The shaft of a 2.2 kW motor carries the rotor between two bearings, a fan at one end and a gear pinion at the other. Positions in mm from the pinion end:
- Pinion: bore 14, from 3 to 31, key 5x5x22, retaining ring in front.
- Lip seal for 28: 56.5 to 63.5.
- Ball bearing, bore 30: 70.5 to 86.5. It takes thrust both ways.
- Rotor core, bore 38, pressed on: 182 to 262.
- Ball bearing, bore 25: 284 to 299, free to slide in its housing.
- Fan: bore 22, from 312 to 336, key 6x6x18, retaining ring behind; it slides on by hand.

The pinion gets 1.02 kN sideways at 17, 250 N of thrust at 15.5 radius, and 14.9 N m, at 1,415 rpm in either direction. 300 are needed each year.

The pinion's bore makes the drive end thin. Its seat needs a grinding relief at the shoulder, which leaves 13.5 mm. Side load and thrust bend that neck with about 18 N m, or 75 MPa, and the torque adds 31 MPa of shear, reversing with every turn or change of direction. Quenched and tempered 42CrMo4 gives a good margin there, also for starting.

From the neck the shaft steps up to 42 mm in front of the rotor and down again behind it, so each part slides on from its own end. One edge needs more than the usual break for that: the lip seal comes on over the front of the 28 mm step, where a 0.5 mm edge break would only get down to 27 mm, and the lip, which is smaller than the shaft until it is stretched, could catch there and tear. So that edge has a smooth lead-in from 28 down to 25.5 mm, at 20° to the axis and so 3.4 mm long. I polish it after grinding, so that no burr is left where it meets the seat. The 42 mm shoulder stops the rotor core, which has 0.04 mm of press. The front bearing sits between a 36 mm shoulder and a ring, so it alone holds the shaft lengthwise. The fan's seat is 0.01 mm under size so that the fan slides on. I turn it from bar, mill the keyways and grind the seats between centres.

The model, in OpenSCAD:

```openscad
// Motor shaft.

$fn = 96;

FIT = 0.01;     // k5 seats
PRESS = 0.04;   // press fits
EDGE = 0.5;     // edge breaks

WHEEL_1_WIDTH = 24;
PINION_1_WIDTH = WHEEL_1_WIDTH + 4;
B6206_BORE = 30;
B6206_WIDTH = 16;
B6205_BORE = 25;
IN_SEAL_BORE = 28;
IN_SEAL_LEAD = [1.25, 3.4];  // depth and length of the polished lead-in for the seal's lip

// Retaining rings: [groove diameter, slot width]
CLIP_14 = [13.4, 1.1];
CLIP_22 = [21, 1.3];
CLIP_30 = [28.6, 1.6];

// Keys: [width, height, length, shaft depth]
PINION_KEY = [5, 5, 22, 3];
FAN_KEY = [6, 6, 18, 3.5];

JOINT_X = 80;
GASKET_GAP = 0.5;
COVER_X = JOINT_X + GASKET_GAP;
BEARING_Z = 20;
FRAME_X = 172;
FRAME_L = 128;
CORE_X = 212;
CORE_L = 80;
ROTOR_BORE = 38;
SHIELD_X = FRAME_X + FRAME_L;
SHIELD_BEARING_Z = 14;
FAN_X = 342;
FAN_HUB_L = 24;
FAN_BORE = 22;
CENTRE_D = 6;
WHEEL_1_X = 35;
PINION_1_X = WHEEL_1_X + (WHEEL_1_WIDTH - PINION_1_WIDTH) / 2;
MOTOR_X = PINION_1_X - 3;
PINION_BORE = 14;
FRONT_BEARING_X = COVER_X + BEARING_Z;
REAR_BEARING_X = SHIELD_X + SHIELD_BEARING_Z;

// [diameter, end, ground seat]
steps = [
    [PINION_BORE + FIT, PINION_1_X + PINION_1_WIDTH - MOTOR_X, true],
    [IN_SEAL_BORE, FRONT_BEARING_X - 5 - MOTOR_X, true],
    [B6206_BORE + FIT, FRONT_BEARING_X + B6206_WIDTH - MOTOR_X, true],
    [36, CORE_X - 40 - MOTOR_X, false],
    [42, CORE_X - MOTOR_X, false],
    [ROTOR_BORE + PRESS, CORE_X + CORE_L + 2 - MOTOR_X, true],
    [32, REAR_BEARING_X - MOTOR_X, false],
    [B6205_BORE + FIT, FAN_X - MOTOR_X, true],
    [FAN_BORE - FIT, FAN_X + FAN_HUB_L + 5 - MOTOR_X, true]  // the keyed fan slides on, between shoulder and ring
];
last = len(steps) - 1;
length = steps[last][1];

// [clip, start]
clips = [
    [CLIP_14, PINION_1_X - CLIP_14[1] - MOTOR_X],
    [CLIP_30, FRONT_BEARING_X - CLIP_30[1] - MOTOR_X],
    [CLIP_22, FAN_X + FAN_HUB_L - MOTOR_X]
];

// (r, z) along a shaft, with its outer edges broken.
function shaft_profile() = [
    for (i = [0 : last])
        let (
            d = steps[i][0],
            r = d / 2,
            start = i == 0 ? 0 : steps[i - 1][1],
            end = steps[i][1],
            before = i == 0 ? 0 : steps[i - 1][0],
            after = i == last ? 0 : steps[i + 1][0],
            lead = d == IN_SEAL_BORE ? IN_SEAL_LEAD : d - before > 3 * EDGE ? [EDGE, EDGE] : [0, 0],
            tail = d - after > 3 * EDGE ? EDGE : 0
        )
        each concat(
            lead[0] > 0 ? [[r - lead[0], start]] : [],
            [[r, start + lead[1]], [r, end - tail]],
            tail > 0 ? [[r - tail, end]] : []
        )
];

module groove(d, z, width) {
    translate([d / 2, z]) square([2, width]);
}

// Each ground seat ends in a relief at its shoulder.
module reliefs() {
    for (i = [0 : last - 1]) {
        rising = steps[i][0] < steps[i + 1][0];
        seat = rising ? steps[i] : steps[i + 1];
        if (seat[2])
            groove(round(seat[0]) - 0.5, steps[i][1] - (rising ? 2 : 0), 2);
    }
}

module half_section() {
    centre_depth = CENTRE_D / 2 / tan(30);
    difference() {
        // DIN 332 centres, without their pilot holes
        polygon(concat(
            [[0, centre_depth], [CENTRE_D / 2, 0]],
            shaft_profile(),
            [[CENTRE_D / 2, length], [0, length - centre_depth]]
        ));
        for (c = clips) groove(c[0][0], c[1], c[0][1]);
        reliefs();
    }
}

module keyway(key, d, z) {
    translate([d / 2 - key[3], 0, z])
        rotate([0, 90, 0])
            linear_extrude(height = key[1])
                hull()
                    for (side = [-1, 1])
                        translate([side * (key[2] - key[0]) / 2, 0])
                            circle(d = key[0]);
}

difference() {
    rotate_extrude() half_section();
    keyway(FAN_KEY, FAN_BORE, FAN_X + FAN_HUB_L / 2 - MOTOR_X);
    keyway(PINION_KEY, PINION_BORE, PINION_1_X + PINION_1_WIDTH / 2 - 1 - MOTOR_X);
}
```
